A fogger's nozzle block has three nozzles, 25 mm from its centre at 90°, 210° and 330°. In each, two opposite air vortices tear up the liquid. This plate makes the rear vortex and leads it out through the front one.

Datum: the plate's rear face; plus is forwards.
- Front cap: its rear face at +7, with 14.5 mm outlets widening to its front at +11.5. Its own vanes fill the space behind it and spin air clockwise, seen from the front.
- Spout plate: its front face at -5. Spouts rise from it to +2, tapering from 5.2 to 3.4 mm diameter.
- Both have 3 mm holes 15 mm from the centre, at 30° and 150°.
- The cap's 8.4 mm screw boss passes through the centre.
- Housing wall: 18.5 mm from each nozzle axis; air enters from the side.
- Air at 18 kPa, wet with disinfectant.
- 10,000 a year.

The plate is moulded in polypropylene, which stands disinfectants as diluted for fogging, chlorine bleach and peracetic acid among them. Acetal is stiffer and holds small sizes more closely, but those two eat into it until vanes and throats crack. Polypropylene is stiff enough: even the full 18 kPa on one side of a vane, 9 x 5 mm, is only 0.8 N, and stresses its 1.5 mm root to 0.6 MPa. It welds only to its own kind, so the designers of the cap, the spout plate and the back plate welded to that are asked for polypropylene too. The brass valve and polyurethane hose that feed the nozzles don't stand bleach and peracetic acid, so the fogger's label and manual must still forbid both before it is sold. Everything stands along one pull: vanes in the core, throats in the cavity.

It is 2 mm thick, with a 16 mm radius round each nozzle. That leaves 2.5 mm to the housing for air to come in from the side. Behind each nozzle stand eight vanes, 5 mm high to meet the spout plate and slanted 65° from the radius, so that the air spins anticlockwise, against the front ring.

A throat of 9 mm bore surrounds each spout's tip, leaving an annulus of about 54 mm² where the vortex is fastest and sucks. Its tube runs on to +10, inside the outlet, so the vortices meet only 1.5 mm behind the front face.

Two pegs on each face are 3.2 mm thick for the 3 mm holes. Ultrasonic welding melts the excess over the last 1 mm. The centre hole is 8.5 mm.

The part in CadQuery (millimetres):

```python
"""Swirl plate."""

from math import cos, radians, sin
import cadquery as cq

NOZZLE_CIRCLE = 25
SCREW_BOSS_R = 4.2
PLATE = 2
SWIRL_R = 16
TONGUE, WELD = 1, 0.1  # depth of the shear welds, and what melts off each side
VANES, VANE_CIRCLE, VANE_H, VANE_SLANT = 8, 11.5, 5, 65
THROAT_D = 9
THROAT_L = 10
PEG_D = 3


def polar(r, angle):
    return (r * cos(radians(angle)), r * sin(radians(angle)))


NOZZLES = [polar(NOZZLE_CIRCLE, 90 + 120 * k) for k in range(3)]
PEGS = [polar(15, angle) for angle in (30, 150)]


def rod(d, z0, z1, places):
    """A cylinder from z0 up to z1 at each place."""
    return cq.Workplane("XY", origin=(0, 0, z0)).pushPoints(places).circle(d / 2).extrude(z1 - z0)


def cone(r0, r1, z0, z1, places):
    """A drafted pin or hole from z0 up to z1 at each place."""
    pin = cq.Solid.makeCone(r0, r1, z1 - z0)
    return (
        cq.Workplane("XY", origin=(0, 0, z0))
        .pushPoints(places)
        .eachpoint(lambda loc: pin.moved(loc))
    )


def vanes(hand):
    """A ring of slanted vanes; hand gives the way of the swirl."""
    vane = (
        cq.Workplane("XY")
        .rect(9, 1.5)
        .extrude(VANE_H, taper=1)
        .mirror("XY")
        .rotate((0, 0, 0), (0, 0, 1), hand * VANE_SLANT)
        .val()
    )
    return (
        cq.Workplane("XY")
        .polarArray(VANE_CIRCLE, 0, 360, VANES)
        .eachpoint(lambda loc: vane.moved(loc))
    )


# the three-lobed outline
plate = (
    cq.Workplane("XY")
    .circle(SWIRL_R + 3)
    .extrude(PLATE)
    .union(rod(2 * SWIRL_R, 0, PLATE, NOZZLES))
)

# a ring of vanes behind each nozzle
ring = vanes(-1)
for x, y in NOZZLES:
    plate = plate.union(ring.translate((x, y, 0)))

plate = (
    plate
    # pegs, welded into the cap and the spout plate
    .union(rod(PEG_D + 2 * WELD, PLATE, PLATE + VANE_H + TONGUE, PEGS))
    .union(rod(PEG_D + 2 * WELD, -VANE_H - TONGUE, 0, PEGS))
    .union(cone(THROAT_D / 2 + 1.3, THROAT_D / 2 + 1.1, PLATE, THROAT_L, NOZZLES))
    .cut(cone(THROAT_D / 2, THROAT_D / 2 + 0.1, 0, THROAT_L, NOZZLES))
    .cut(rod(2 * SCREW_BOSS_R + 0.1, 0, PLATE, [(0, 0)]))
)

result = plate
```
